Pressed by the palm at about 145 mm behind its pivot, this handle drives the plunger of a bench paper punch through a 45° swing. Taking the pivot centre as datum, with the handle down: a 7.94 mm pin passes through ears 27.4 mm apart and is locked to the handle by an M4 set screw at mid-width; a 6 mm dowel, 26 mm long, lies 12.0 mm behind and 5.0 mm below, and passes through the plunger's tongue, which is 8 mm thick, 14 mm wide and centred 12.5 mm behind, with its top 2 mm above the datum. The frame offers stop floors 29 mm below, from 24.5 mm back, and 17 mm below in front; nothing may rise more than 143 mm above the pivot. The dowel carries 722 N in normal use and 2.1 kN in abuse, the palm may press with 300 N against the lower stop, and the handle may be dropped; 1,000 a year.

A curved handle that may be dropped wants a tough casting, so this is ductile iron, sand cast on its side and enamelled. Hub, neck and spoon are one piece, with sections that narrow away from the parting plane.

The palm at 145 mm and the dowel's 12 mm arm give 12:1, so 722 N takes 60 N by hand before friction, and 2.1 kN about 175 N. A 300 N press puts roughly 45 MPa into the 12 × 13 mm neck where the spoon begins. The spoon is 28 mm wide for the palm.

The hub's cheeks are milled to 27 mm, which leaves 0.4 mm between the ears. A 9 mm pocket takes the tongue. The dowel's hole is 6.03 mm, a slip fit, because the ears keep the dowel in.

Both stops are milled flats. The belly lies 29 mm below the pivot. The heel is cut at 45°, so that it lands flat when the handle is up. The set screw's hole leans 30° forward.

The model, in CadQuery:

```python
"""Lever."""

from math import cos, radians, sin, tan
import cadquery as cq

RUNNING_FIT = 0.03
LEAD_IN = 0.5
GRUB_D = 4
PIVOT_Z = 132
LOWER_STOP = 103
UPPER_STOP = 115
HUB_W = 27
PIVOT_BORE = 8
PIVOT_GRUB_LEAN = 30
LIFT_D = 6
CRANK, SWING = 13, 45  # the lift pin swings evenly about the pivot's level
LIFT_X, LIFT_Z = -CRANK * cos(radians(SWING / 2)), -CRANK * sin(radians(SWING / 2))
BELLY_Z, HEEL_X = LOWER_STOP - PIVOT_Z, (PIVOT_Z - UPPER_STOP) / sin(radians(SWING))  # stop faces
NOTCH_X, NOTCH_Z = 7, -8  # a notch behind the heel keeps it from wedging under the pivot
HUB_UNDER, RELIEF_REAR, RELIEF_CORNER = 14, -29, 3  # room for the frame's guide
POCKET_W, POCKET_REAR, POCKET_FRONT, POCKET_ROOF = 9, -22, 10, 3.5  # room for the plunger's tongue
NECK = [(-140, -9, -5, 6, 2), (-124, -14.5, -6, 9, 2.5), (-106, -20, -7, 12, 3), (-86, -25, -7.5, 14, 3),
        (-66, -28.5, -6.5, 16.5, 3), (-52, -30.5, -5, 19, 3), (-41, -30.5, -3, 21.5, 3), (-32, -26, -0.5, 24, 3),
        (-24, -17.5, 5.5, 26, 2.7), (-17, -14.5, 14.5, 29, 2.5), (-8, -15.5, 21, 31, 2.5), (2, -16, 20, 31, 2.7),
        (9, -15, 16, 30, 2.7), (14.5, -12.5, 10.5, 26, 2.5),
        (17.3, -10.5, 5.5, 22, 2.5), (19, -7, 0.5, 14, 2.2), (20, -4, -2, 3, 2)]
SPOON = [(-186.5, -30, 48, 4, 1, 1), (-185.5, -29, 47, 11, 2, 1.5), (-181.5, -25, 43, 18, 3, 2),
         (-171, -18, 32, 25, 5, 3), (-156, -11.5, 19, 28, 6.5, 3), (-138, -8.5, 5, 28, 7.5, 3),
         (-121, -8.5, -3, 24, 7, 3), (-108, -9, -6, 17, 5, 3), (-101, -9.5, -8, 9, 3, 2), (-99, -10, -8, 3, 1, 1)]
FAR = 120  # a cut that runs out of the piece


def oval(plane, width, above, below, fullness=2):
    """A rounded section; a fullness of 2 is an ellipse, more is squarer."""
    points = []
    for a in range(-90, 270, 15):
        x, y = cos(radians(a)), sin(radians(a))
        size = (abs(x) ** fullness + abs(y) ** fullness) ** (1 / fullness)
        points.append((x / size * width / 2, y / size * (above if y > 0 else below)))
    return cq.Workplane(plane).spline(points, periodic=True, makeWire=True).val()


def lever_casting():
    """The lever before machining: the neck runs out as a rib under the spoon."""
    neck = [
        oval(cq.Plane((x, 0, (low + top) / 2), (0, 1, 0), (1, 0, 0)),
             width, (top - low) / 2, (top - low) / 2, fullness)
        for x, low, top, width, fullness in NECK
    ]
    spoon = [
        oval(cq.Plane((x, 0, z), (0, 1, 0), (cos(radians(slope)), 0, sin(radians(slope)))),
             width, above, below)
        for x, z, slope, width, above, below in SPOON
    ]
    return cq.Workplane(obj=cq.Solid.makeLoft(neck)).union(cq.Workplane(obj=cq.Solid.makeLoft(spoon)))


pocket = (
    cq.Workplane("XY", origin=((POCKET_FRONT + POCKET_REAR) / 2, 0, POCKET_ROOF))
    .slot2D(POCKET_FRONT - POCKET_REAR, POCKET_W)
    .extrude(-FAR)
    .faces(">Z").edges().fillet(RELIEF_CORNER)
)

# Cheeks
cheeks = cq.Workplane("XY").rarray(FAR, HUB_W + FAR, 1, 2).box(FAR, FAR, FAR)

# Heel stop and its notch, underside of the hub and belly stop
underside = (
    cq.Workplane("XZ")
    .moveTo(HEEL_X, -FAR)
    .lineTo(HEEL_X, 0)
    .lineTo(HEEL_X + NOTCH_Z / tan(radians(SWING)), NOTCH_Z)
    .lineTo(NOTCH_X + RELIEF_CORNER, NOTCH_Z)
    .tangentArcPoint((-RELIEF_CORNER, -RELIEF_CORNER))
    .lineTo(NOTCH_X, -HUB_UNDER)
    .lineTo(RELIEF_REAR + RELIEF_CORNER, -HUB_UNDER)
    .tangentArcPoint((-RELIEF_CORNER, -RELIEF_CORNER))
    .lineTo(RELIEF_REAR, BELLY_Z)
    .lineTo(-FAR, BELLY_Z)
    .close()
    .extrude(HUB_W, both=True)
)

lever = lever_casting().cut(cheeks).cut(underside).cut(pocket)

# Holes for both pins and the pivot's set screw
for d, x, z in (PIVOT_BORE, 0, 0), (LIFT_D + RUNNING_FIT, LIFT_X, LIFT_Z):
    lever = (
        lever.copyWorkplane(cq.Workplane("XZ", origin=(0, -HUB_W / 2, 0)))
        .pushPoints([(x, z)])
        .cskHole(d, d + 2 * LEAD_IN, 90, depth=FAR)
    )
grub = (
    cq.Workplane("XY")
    .circle(GRUB_D / 2)
    .extrude(FAR)
    .rotate((0, 0, 0), (0, 1, 0), PIVOT_GRUB_LEAN)
)
lever = lever.cut(grub)

result = lever
```
